Two air channels lie side by side in an open ABS tray above a robot's blower; close them airtight for life. Datum: the robot's centre, y rearward, z from the floor. The tray's rim is at z 66.

Channel corners (x, y, radius):

- Suction: (-42, 84), (-42, 62, 12), (-22, 20, 12), (-22, -40, 16), (26, -40, 16), (26, 20, 12), (42, 62, 12), (42, 84).
- Exhaust: (-24, -46, 6), (-24, -2, 12), (-84, 69, 20), (-142, 69, 4), (-142, 47.5, 4), (-94, 47.5, 8), (-54, 0, 12), (-54, -46, 6).

The tray's walls reach 2.2 mm outside these lines. Everything ends at y 74.4, where the container's bay begins.

Three chassis bosses, tops at z 66, take 2.9 mm screws at (-52, 56), (50, 62) and (2, -62.3) and hold the whole duct down. Screw heads hang to z 68.8 above. Pressure is 2 kPa, inward over suction, outward over exhaust. 60,000 yearly.

Airtight for life means a weld, and a weld wants the tray's own plastic: ABS. The lid follows the tray's outer outline, so its edge covers the full rim.

The heads above leave 2.8 mm, and the plate takes 2. Over the widest part of the suction channel, 84 mm, a 1 mm strip sees 0.002 × 84² / 8 = 1.8 N·mm, or 2.6 MPa. Ribs are not needed.

Three ears run from the plate to the bosses. Each broadens toward the lid and has a 3.3 mm hole. Rim and bosses share one height, so the ears stay flat with the plate and the lid moulds in a simple two-part tool.

Five short tongues, 1.5 deep, drop just inside the channel walls with 0.2 mm clearance. Three lie in the suction channel and two in the exhaust's end. They place the lid before welding, without a fixture that grips its odd outline.

A lid welded where it lies is welded by ultrasound, and flat on flat, the rim melts in patches and leaks. So the underside has a pointed ridge, 0.5 mm high and 1 mm wide at its foot, along the middle of every tray wall. It runs 1 mm outside the channel lines, so the two channels share one ridge on the 2 mm wall between them. It melts away in the weld, and the tongues still reach 1 mm into the tray while the lid stands on it.

CAD program (FreeCAD, mm):

```python
"""Duct lid."""

import math
import FreeCAD as App
import Part
from FreeCAD import Vector

DRAFT = 1
TALL_DRAFT = 0.55  # upright walls lean for the mould
CLEAR = 3.3
Z_BELLY = 10
Z_SEAM = 70
Z_DUCT = (49, 66)
DUCT_WALL = 2
RIDGE = (1, 0.5)  # the weld's ridge: width at its foot, and height
SUCTION = [(-42, 84), (-42, 62, 12), (-22, 20, 12), (-22, -40, 16), (26, -40, 16), (26, 20, 12), (42, 62, 12), (42, 84)]
EXHAUST = [(-24, -46, 6), (-24, -2, 12), (-84, 69, 20), (-142, 69, 4), (-142, 47.5, 4), (-94, 47.5, 8), (-54, 0, 12), (-54, -46, 6)]
DUCT_SCREWS = [(-52, 56), (50, 62), (2, -62.3)]
BAY_X = 127.5
BAY_Y = 75


def tan(degrees):
    return math.tan(math.radians(degrees))


def polar(radius, angle, centre=(0, 0)):
    return centre[0] + radius * math.cos(math.radians(angle)), centre[1] + radius * math.sin(math.radians(angle))


def bearing(a, b):
    return math.degrees(math.atan2(b[1] - a[1], b[0] - a[0]))


def flat(points):
    """The circles (centre, radius) that round an anticlockwise outline through corners (x, y) or (x, y, radius)."""
    circles = []
    for before, (x, y, *own), after in zip([points[-1], *points], points, [*points[1:], points[0]]):
        radius = own[0] if own else 0
        ux, uy = polar(1, bearing((x, y), before))
        vx, vy = polar(1, bearing((x, y), after))
        turn = vx * uy - vy * ux
        reach = radius / abs(turn)
        circles.append(((x + (ux + vx) * reach, y + (uy + vy) * reach), math.copysign(radius, turn)))
    return circles


def runs(circles):
    """The straight runs of a band laid anticlockwise round circles (centre, radius); a negative radius presses in from outside."""
    lines = []
    for (a, ra), (b, rb) in zip(circles, [*circles[1:], circles[0]]):
        normal = bearing(a, b) - math.degrees(math.acos(round((ra - rb) / math.dist(a, b), 12)))
        lines.append((polar(ra, normal, a), polar(rb, normal, b), normal))
    return lines


def band(circles, by, z):
    """The outline of such a band at height z, grown by a wall."""
    circles = [(at, r + by) for at, r in circles]
    lines = runs(circles)
    edges = []
    for (at, r), (_, come, first), (start, end, last) in zip(circles, [lines[-1], *lines], lines):
        sweep_angle = (last - first) % 360 if r > 0 else -((first - last) % 360)
        middle = polar(r, first + sweep_angle / 2, at)
        edges.append(Part.Arc(Vector(*come, z), Vector(*middle, z), Vector(*start, z)).toShape())
        if math.dist(start, end) > 1e-6:  # touching circles have no straight run between them
            edges.append(Part.LineSegment(Vector(*start, z), Vector(*end, z)).toShape())
    return Part.Wire(edges)


def oblong(x0, x1, y0, y1, by, z):
    x0, x1, y0, y1 = x0 - by, x1 + by, y0 - by, y1 + by
    return Part.makePolygon([Vector(x0, y0, z), Vector(x1, y0, z), Vector(x1, y1, z), Vector(x0, y1, z), Vector(x0, y0, z)])


def prism(circles, by, z0, z1, draft=DRAFT):
    """The band grown by a wall at z0, narrowing by the draft toward z1."""
    return Part.makeLoft([band(circles, by, z0), band(circles, by - abs(z1 - z0) * tan(draft), z1)], True, True)


def flare(circles, by, z0, z1, draft=DRAFT):
    """The band grown by a wall at z0, widening by the draft toward z1."""
    return prism(circles, by, z0, z1, -draft)


def patch(at, wide, long, z0, z1):
    """A rectangle at z0, narrowing by the draft toward z1."""
    sides = at[0] - wide / 2, at[0] + wide / 2, at[1] - long / 2, at[1] + long / 2
    return Part.makeLoft([oblong(*sides, 0, z0), oblong(*sides, -abs(z1 - z0) * tan(DRAFT), z1)], True, True)


def rod(d, z0, z1, at=(0, 0)):
    return Part.makeCylinder(d / 2, z1 - z0, Vector(*at, z0))


def bay():
    """The container's room."""
    sides = -BAY_X, BAY_X, BAY_Y, 190
    z0, z1 = Z_BELLY - 1, Z_SEAM + 1
    return Part.makeLoft([oblong(*sides, 0, z0), oblong(*sides, (z1 - z0) * tan(TALL_DRAFT), z1)], True, True)


def duct_outline():
    """The circles round both channels together."""
    suction, exhaust = flat(SUCTION), flat(EXHAUST)
    blunt = 0.7  # blunts the wedges where the channels part
    reach = DUCT_WALL + 0.2 + blunt
    # upper wedge, with its floor at y = 4
    y = 4 + blunt
    normal = math.radians(bearing(EXHAUST[1], EXHAUST[2]) - 90)
    x = EXHAUST[1][0] + (reach - (y - EXHAUST[1][1]) * math.sin(normal)) / math.cos(normal)
    upper = [((SUCTION[2][0] - reach, y), -reach), ((x, y), -reach)]
    # lower wedge, with its floor at y = -36.2
    y = -36.2 - blunt
    centre, radius = suction[3]
    x = centre[0] - math.sqrt((radius + reach) ** 2 - (y - centre[1]) ** 2)
    lower = [((EXHAUST[0][0] + reach, y), -reach), ((x, y), -reach)]
    return [*suction[:3], *upper, *exhaust[2:], exhaust[0], *lower, *suction[3:]]


def weld_ridge():
    """A ridge along the middle of every tray wall, with a tip 0.1 wide, that melts first; the channels share the one between them."""
    wide, high = RIDGE
    foot, tip, lean = Z_DUCT[1], Z_DUCT[1] - high, math.degrees(math.atan((wide - 0.1) / 2 / high))
    channels = [flat(channel) for channel in (SUCTION, EXHAUST)]
    outer = [prism(channel, (DUCT_WALL + wide) / 2, foot, tip, lean) for channel in channels]
    inner = [flare(channel, (DUCT_WALL - wide) / 2, foot, tip, lean) for channel in channels]
    return outer[0].fuse(outer[1]).cut(inner[0]).cut(inner[1]).removeSplitter()


top = Z_DUCT[1] + DUCT_WALL
lid = prism(duct_outline(), DUCT_WALL + 0.2, Z_DUCT[1], top)
ears = zip(DUCT_SCREWS, ((-34, 56), (38, 62), (2, -40)))
lid = lid.multiFuse([prism([(at, 3.4), (root, 7)], 0, Z_DUCT[1], top) for at, root in ears]).removeSplitter()
tongues = [patch(at, wide, long, Z_DUCT[1], Z_DUCT[1] - 1.5) for at, wide, long in (((2, -39.1), 14, 1.4), ((-21.1, -10), 1.4, 20), ((25.1, -10), 1.4, 20), ((-120, 68.1), 24, 1.4), ((-120, 48.4), 24, 1.4))]  # tongues that locate the weld
lid = lid.multiFuse(tongues).removeSplitter()
lid = lid.fuse(weld_ridge()).removeSplitter()
for tool in [*[rod(CLEAR, Z_DUCT[1] - 1, top + 1, at) for at in DUCT_SCREWS], bay()]:
    lid = lid.cut(tool)

result = lid.removeSplitter()
Part.show(result)
```
